The middle case of a micro servo holds motor, potentiometer and gear pin in line. Datum: middle of the case, underside; x toward the output, z up, mm.
- Covers meet it at z 15.2 and z 5.7 (5.3 beyond x 4.6); outline 23.0 x 12.05.
- Motor, from below: can 10 across, flats 8 apart facing the ends, axis x -6.05, front z 14.1, nose 4.0 x 0.9.
- Board, held down: top z 3.1.
- Potentiometer: 8.6 square with corners rounded to 3.5, axis x 5.55, face z 14.1, bush 3.2 x 0.9, two hooks 1.8 wide at y ±3.8, catching 1.2 above it.
- Steel pin 1.0 x 12 at x -0.45, top at z 24.4, sometimes 0.2 overlong. A 9.7 gear turns on it from z 15.2 up.
- Screws 1.0 pass at (±10.1, ±4.6).
- The lead, three 1.0 cores abreast, must be gripped against an edge at x 10.15, z 1.45.
300,000 a year.

Three axes have to keep their distances, so one deck carries all three. I mould the case in ABS, which is stiff and shrinks little. The deck is 1.1 mm thick, which leaves the potentiometer's hooks 0.1 mm to snap over it. Motor nose and potentiometer bush each get a seat 0.02 mm tight.

The pin's socket is bored 0.99 mm and grips about 2.4 mm of its length. A 0.3 mm cone on the socket's floor crushes under an overlong pin, so the top can still be pressed to height. The deck is sunk 0.2 mm under the gear, and only the socket's face, at z = 15.15, takes its thrust.

The screw holes would need core pins nearly 10 mm long and 1.1 mm thick. Two shorter pins meet at z = 10 instead. A tongue reaches down to z = 2.1 and squeezes the lead against the edge by about a fifth.

The part in CadQuery (millimetres):

```python
"""Middle case."""

import math
import cadquery as cq

CASE_L, CASE_W, CASE_R = 23.0, 12.05, 0.5
WALL = 1.1
DRAFT = 0.5
EDGE_R = 0.2
FIT = 0.05  # play a side where one moulding locates another
LEAD_IN = 0.2
LOW_SEAM_Z, STEP_Z, STEP_X = 5.7, 5.3, 4.6
HIGH_SEAM_Z = 15.2
SLOT_W, TONGUE_Z, TONGUE_STEP = 3.8, 2.1, 0.08
INSIDE_R = 0.2
WHEEL_ROOM_R = 5.1  # room round the first wheel; the hollow in the deck is FIT smaller
DECK_TOP, DECK_T, DECK_SINK = HIGH_SEAM_Z, 1.1, 0.2  # the deck is sunk under the first wheel
DECK_Z = DECK_TOP - DECK_T
RIB_T, LIP_H, LIP_TAPER = 0.9, 0.8, 5
END_LIP_L, SIDE_LIP_L, SIDE_LIP_X = 5.4, 1.8, 7.6
PARTITION_Z, PARTITION_T, FOOT_Y = 10.0, 1.2, 3.6
GATE_BOSS_X, GATE_BOSS_Z, GATE_BOSS_D = -9.5, 16.4, 1.4
SCREW_X, SCREW_Y, LONG_BOSS_R = 10.1, 4.6, 1.5
SCREW_HOLE_D = 1.1
WAIST_Z = 10.0  # the screw holes are cored from both ends
PIN_D = 1.0
PIN_Z = 12.4
PIN_SOCKET_D = 2.4
PIN_PRESS = 0.01
CRUSH_H, CRUSH_D = 0.3, 0.55  # the pin is pressed to height, and a long one flattens a cone on its socket's floor
END_PLAY = 0.05

# pitch radii of the gears in each stage
STAGES = [(m * small / 2, m * large / 2)
          for m, small, large in ((0.2, 9, 47), (0.25, 10, 38), (0.3, 9, 31), (0.375, 8, 24))]
OUTPUT_X = 5.55
PIN_X = OUTPUT_X - sum(STAGES[3])
MOTOR_X = PIN_X - sum(STAGES[0])
DECK_GAP = 0.2
FIRST_Z = DECK_TOP - DECK_SINK + DECK_GAP  # undersides of the wheels
BOARD_T = 0.8
BOARD_Z = 2.3
BOARD_TOP = BOARD_Z + BOARD_T
MOTOR_D = 10.0
MOTOR_FLATS = 8.0
MOTOR_NOSE_D = 4.0
SEAT_PRESS = 0.02  # of the motor's nose and the potentiometer's bush in the deck
POT_BUSH_D = 3.2
HOOK_Y = 3.8
HOOK_W = 1.8
HOOK_T = 0.4
HOOK_GAP = 0.45
CORNERS = [(sx, sy) for sx in (-1, 1) for sy in (-1, 1)]
SCREWS = [(sx * SCREW_X, sy * SCREW_Y) for sx, sy in CORNERS]


def level(z, x=0):
    return cq.Workplane("XY", origin=(x, 0, z))


def rounded_rect(length, width, r):
    return cq.Sketch().rect(length, width).vertices().fillet(r)


def case_block(z, height, taper=0):
    return level(z).placeSketch(rounded_rect(CASE_L, CASE_W, CASE_R)).extrude(height, taper=taper)


def room(z, height, taper=0):
    """The inside of the case between its four screw bosses."""
    side = 2 * (LONG_BOSS_R + WALL)
    boss = rounded_rect(side, side, LONG_BOSS_R)
    bosses = [boss.moved(cq.Location(cq.Vector(sx * (SCREW_X + WALL), sy * (SCREW_Y + WALL), 0))) for sx, sy in CORNERS]
    return (
        level(z)
        .rect(CASE_L - 2 * WALL, CASE_W - 2 * WALL)
        .extrude(height, taper=taper)
        .cut(level(z).placeSketch(*bosses).extrude(height, taper=-taper))
    )


def motor_relief():
    """The motor's pocket, which the draft narrows to a sliding fit at the deck."""
    depth = DECK_Z - LOW_SEAM_Z
    play = FIT + depth * math.tan(math.radians(DRAFT))
    flats = level(LOW_SEAM_Z, MOTOR_X).rect(MOTOR_FLATS + 2 * play, CASE_W).extrude(depth, taper=DRAFT)
    return level(LOW_SEAM_Z, MOTOR_X).circle(MOTOR_D / 2 + play).extrude(depth, taper=DRAFT).intersect(flats)


def screw_holes(z, height):
    """Four holes that the draft narrows to size at that height."""
    mouth_r = SCREW_HOLE_D / 2 + abs(height) * math.tan(math.radians(DRAFT))
    return level(z).pushPoints(SCREWS).circle(mouth_r).extrude(height, taper=DRAFT)


partition_x = MOTOR_X + MOTOR_FLATS / 2 + FIT
inner_l, inner_w = CASE_L / 2 - WALL - FIT, CASE_W / 2 - WALL - FIT
case = case_block(LOW_SEAM_Z, HIGH_SEAM_Z - LOW_SEAM_Z, DRAFT)

# lips on the deck, which enter the top cover
end_lips = level(DECK_TOP).rarray(2 * inner_l - RIB_T, 1, 2, 1).rect(RIB_T, END_LIP_L).extrude(LIP_H, taper=LIP_TAPER)
side_lips = (
    level(DECK_TOP)
    .rarray(2 * SIDE_LIP_X, 2 * inner_w - RIB_T, 2, 2)
    .rect(SIDE_LIP_L, RIB_T)
    .extrude(LIP_H, taper=LIP_TAPER)
)
case = case.union(end_lips).union(side_lips)

case = case.cut(level(DECK_TOP - DECK_SINK, PIN_X).circle(WHEEL_ROOM_R - FIT).extrude(DECK_SINK))
case = case.cut(room(LOW_SEAM_Z, DECK_Z - LOW_SEAM_Z, DRAFT).faces(">Z").edges().fillet(INSIDE_R))
case = case.cut(motor_relief())

# step in the lower seam, and the tongue that closes the lead's slot
step_h = LOW_SEAM_Z - STEP_Z
step = (
    case_block(STEP_Z, step_h)
    .cut(room(STEP_Z, step_h))
    .intersect(level(STEP_Z, STEP_X + FIT).rect(CASE_L, CASE_L, centered=(False, True)).extrude(step_h))
)
tongue = (
    level(STEP_Z, CASE_L / 2 - WALL)
    .rect(WALL - TONGUE_STEP, SLOT_W - FIT, centered=(False, True))
    .extrude(TONGUE_Z - STEP_Z, taper=DRAFT)
    .faces("<Z")
    .edges("|Y")
    .fillet(EDGE_R)
)
case = case.union(step).union(tongue)

# partition behind the motor, with two feet that bear on the board
partition = (
    level(DECK_Z, partition_x)
    .rect(PARTITION_T, CASE_W - WALL, centered=(False, True))
    .extrude(BOARD_TOP - DECK_Z, taper=DRAFT)
)
top_y = FOOT_Y - (PARTITION_Z - BOARD_TOP) * math.tan(math.radians(2 * DRAFT))
outlines = [[(-FOOT_Y, BOARD_TOP), (FOOT_Y, BOARD_TOP), (top_y, PARTITION_Z), (-top_y, PARTITION_Z)]]
for side in (-1, 1):
    outlines.append([
        (side * (inner_w - LEAD_IN), BOARD_TOP),
        (side * CASE_W, BOARD_TOP),
        (side * CASE_W, LOW_SEAM_Z),
        (side * inner_w, LOW_SEAM_Z),
    ])
case = case.union(partition)
for outline in outlines:
    case = case.cut(
        cq.Workplane("YZ", origin=(partition_x - WALL, 0, 0)).polyline(outline).close().extrude(RIB_T + 2 * WALL)
    )

# socket of the gear pin, with the first gear's thrust face
floor_z = PIN_Z - CRUSH_H
socket_z = floor_z - RIB_T
socket_top = FIRST_Z - END_PLAY
pin_r = (PIN_D - PIN_PRESS) / 2
case = (
    case.union(level(socket_z, PIN_X).circle(PIN_SOCKET_D / 2).extrude(socket_top - socket_z))
    .cut(level(floor_z, PIN_X).circle(pin_r).extrude(socket_top - floor_z))
    .cut(cq.Workplane(obj=cq.Solid.makeCone(
        pin_r, (PIN_D + LEAD_IN) / 2, LEAD_IN, cq.Vector(PIN_X, 0, socket_top - LEAD_IN))))
    .union(cq.Workplane(obj=cq.Solid.makeCone(
        CRUSH_D / 2, CRUSH_D / 4, CRUSH_H, cq.Vector(PIN_X, 0, floor_z))))
)

# boss for the gate
case = case.union(level(DECK_TOP, GATE_BOSS_X).circle(GATE_BOSS_D / 2).extrude(GATE_BOSS_Z - DECK_TOP))

# seats of motor and potentiometer, and the slots for its hooks; bush and hooks fit tightly, so that it can't turn
for x, d in ((MOTOR_X, MOTOR_NOSE_D - SEAT_PRESS), (OUTPUT_X, POT_BUSH_D - SEAT_PRESS)):
    case = case.cut(level(DECK_Z, x).circle(d / 2).extrude(DECK_T))
    case = case.cut(cq.Workplane(obj=cq.Solid.makeCone(d / 2 + LEAD_IN, d / 2, LEAD_IN, cq.Vector(x, 0, DECK_Z))))
slot_w = HOOK_T + HOOK_GAP + FIT
case = case.cut(
    level(DECK_Z, OUTPUT_X)
    .rarray(1, 2 * HOOK_Y + FIT - slot_w, 1, 2)
    .rect(HOOK_W + FIT / 2, slot_w)
    .extrude(DECK_T)
)
for end in (STEP_Z, HIGH_SEAM_Z):
    case = case.cut(screw_holes(end, WAIST_Z - end))

result = case
```
